Datum: tool axis, the arm's upward face at z 0, x away from the motors; mm.
- Carries the turning ball screw nut that lifts a robot's tool shaft.
- Arm: four bosses, about 14 wide with open room between them, at ±35° and ±105° from +x. Each has an M5 thread on Ø114, and a Ø104 bore is cut through all four.
- Bearing ring: body Ø48, flange Ø64 landing from above at z 35, six holes for M4 on Ø56.
- A second nut, 72 mm lower, already fixes the shaft's axis, up to 0.06 off the bore's. This nut must come into line with it.
- Under the nut: a pulley with its belt, Ø60 over all, z 3 to 15.
- Below that: a larger pulley with its belt, Ø98, up to z 1.5.
- Both belts leave toward −x.
- Loads: 440 N along the shaft, about 50 N belt pull, and an estimated 300 N sideways from the robot's load swung at the shaft's lower end. 600 a year.

If this housing fixed its own axis, the two nuts would bend the shaft between them. So it floats: the Ø103.7 pilot has 0.15 mm of play each way in the bore, and the M5 screws pass 5.8 mm holes. The shaft draws it into line before the screws are tightened.

It is turned from 6061 bar, with pilot and bearing seat in one chucking. A 9 mm foot carries an Ø80 body, closed by a 12 mm roof that holds the bearing ring and its M4 threads. Inside, an Ø68 room clears the upper pulley and belt by 4 mm, and an Ø100.5 well clears the lower ones.

Two windows milled toward −x let the belts out, 96 mm wide below and 66 mm above. The pilot's thin lip is cut off square 14 mm behind the axis, before the wide window would run it out to an edge.

The part in build123d (millimetres):

```python
"""Screw nut housing. The arm's upward face, the brief's z 0, lies at z 288 here."""

import math
from collections import namedtuple
from build123d import *

def polar(r, angle):
    return r * math.cos(math.radians(angle)), r * math.sin(math.radians(angle))


def slope(angle):
    return math.tan(math.radians(angle))


def circle_of(d, count, start=0, x=0):
    """Evenly spaced places on a circle whose centre lies at x."""
    return [(x + u, v) for u, v in (polar(d / 2, start + 360 * k / count) for k in range(count))]


Taps = namedtuple("Taps", "d places face way depth through", defaults=[False])
PITCH = {3: 0.5, 4: 0.7, 5: 0.8, 6: 1, 8: 1.25, 12: 1.75, 32: 1.5}
LEAD_IN = 0.5
DECK = 288
NOSE_BORE = 104
NOSE_RECESS = 124
HOUSING_SPIGOT = NOSE_BORE - 0.3
HOUSING_CLEAR = 5.8
NOSE_BOSS_PCD = 114
HOUSING_HOLES = [polar(NOSE_BOSS_PCD / 2, a) for a in (35, 105, -105, -35)]
SCREW_FLANGE_Z = 323
NUT_RING = 48
NUT_HOLES = circle_of(56, 6, 30)
HOUSING_FOOT, HOUSING_D, HOUSING_ROOM, HOUSING_ROOF, HOUSING_WELL, HOUSING_WELL_Z = 9, 80, 68, 311, 100.5, 291
BELT_WINDOWS = [(48, HOUSING_WELL_Z), (33, 306)]  # for the lower and the upper belt: half width, top
PILOT_END = -14  # the pilot's lip ends square here, before the wide window would thin it to an edge
NUT_HOUSING = [(HOUSING_WELL, DECK - 4), (HOUSING_SPIGOT, DECK - 4, LEAD_IN), (HOUSING_SPIGOT, DECK), (NOSE_RECESS, DECK, 0.5), (NOSE_RECESS, DECK + HOUSING_FOOT, 0.3),
               (HOUSING_D, DECK + HOUSING_FOOT), (HOUSING_D, SCREW_FLANGE_Z, 1), (NUT_RING, SCREW_FLANGE_Z, LEAD_IN), (NUT_RING, HOUSING_ROOF, 0.5), (HOUSING_ROOM, HOUSING_ROOF),
               (HOUSING_ROOM, HOUSING_WELL_Z, 0.5), (HOUSING_WELL, HOUSING_WELL_Z)]
SCREW_RING_TAPS = Taps(4, NUT_HOLES, SCREW_FLANGE_Z, -1, SCREW_FLANGE_Z - HOUSING_ROOF, True)


def rod(d, z0, z1, x=0, y=0):
    return Solid.make_cylinder(d / 2, abs(z1 - z0), Plane((x, y, min(z0, z1))))


def cone(d0, d1, z0, z1, x=0, y=0):
    return Solid.make_cone(d0 / 2, d1 / 2, abs(z1 - z0), Plane((x, y, z0), x_dir=(1, 0, 0), z_dir=(0, 0, z1 - z0)))


def block(x0, x1, y0, y1, z0, z1):
    return Solid.make_box(x1 - x0, y1 - y0, z1 - z0, Plane((x0, y0, z0)))


def cut(*solids):
    add(list(solids), mode=Mode.SUBTRACT)


def drill(places, d, z0, z1):
    cut(*(rod(d, z0, z1, x, y) for x, y in places))


def drilled_depth(taps):
    return taps.depth + 2 * PITCH[taps.d]


def tap(taps, at=Location()):
    """Threads at their major diameter; a blind one has its core hole and drill point below it."""
    core, end = taps.d - PITCH[taps.d], taps.face + taps.way * drilled_depth(taps)
    hole = rod(taps.d, taps.face - taps.way * 0.5, taps.face + taps.way * (taps.depth + 2 * taps.through))
    if not taps.through:
        hole = hole.fuse(rod(core, taps.face, end), cone(core, 0, end, end + taps.way * core / 2 * slope(20)))
    cut(*(at * Pos(x, y) * hole for x, y in taps.places))


def chamfered(profile):
    """The corners (r, z) of a turned section, given as (diameter, z) or (diameter, z, chamfer)."""
    points, out = [Vector(p[0] / 2, p[1]) for p in profile], []
    for k, p in enumerate(profile):
        sides = (points[k - 1], points[(k + 1) % len(points)])
        out += [points[k] + (q - points[k]).normalized() * p[2] for q in sides] if len(p) > 2 else [points[k]]
    return [(p.X, p.Y) for p in out]


def turned(profile):
    with BuildPart() as part:
        with BuildSketch(Plane.XZ):
            with BuildLine():
                Polyline(chamfered(profile), close=True)
            make_face()
        revolve(axis=Axis.Z)
    return part.part


with BuildPart() as housing:
    add(turned(NUT_HOUSING))
    for half, top in BELT_WINDOWS:
        cut(block(-NOSE_RECESS, 0, -half, half, DECK - 5, top))
    cut(block(-NOSE_RECESS, PILOT_END, -NOSE_RECESS, NOSE_RECESS, DECK - 5, DECK))
    drill(HOUSING_HOLES, HOUSING_CLEAR, DECK, DECK + HOUSING_FOOT)
    tap(SCREW_RING_TAPS)

result = housing.part
```
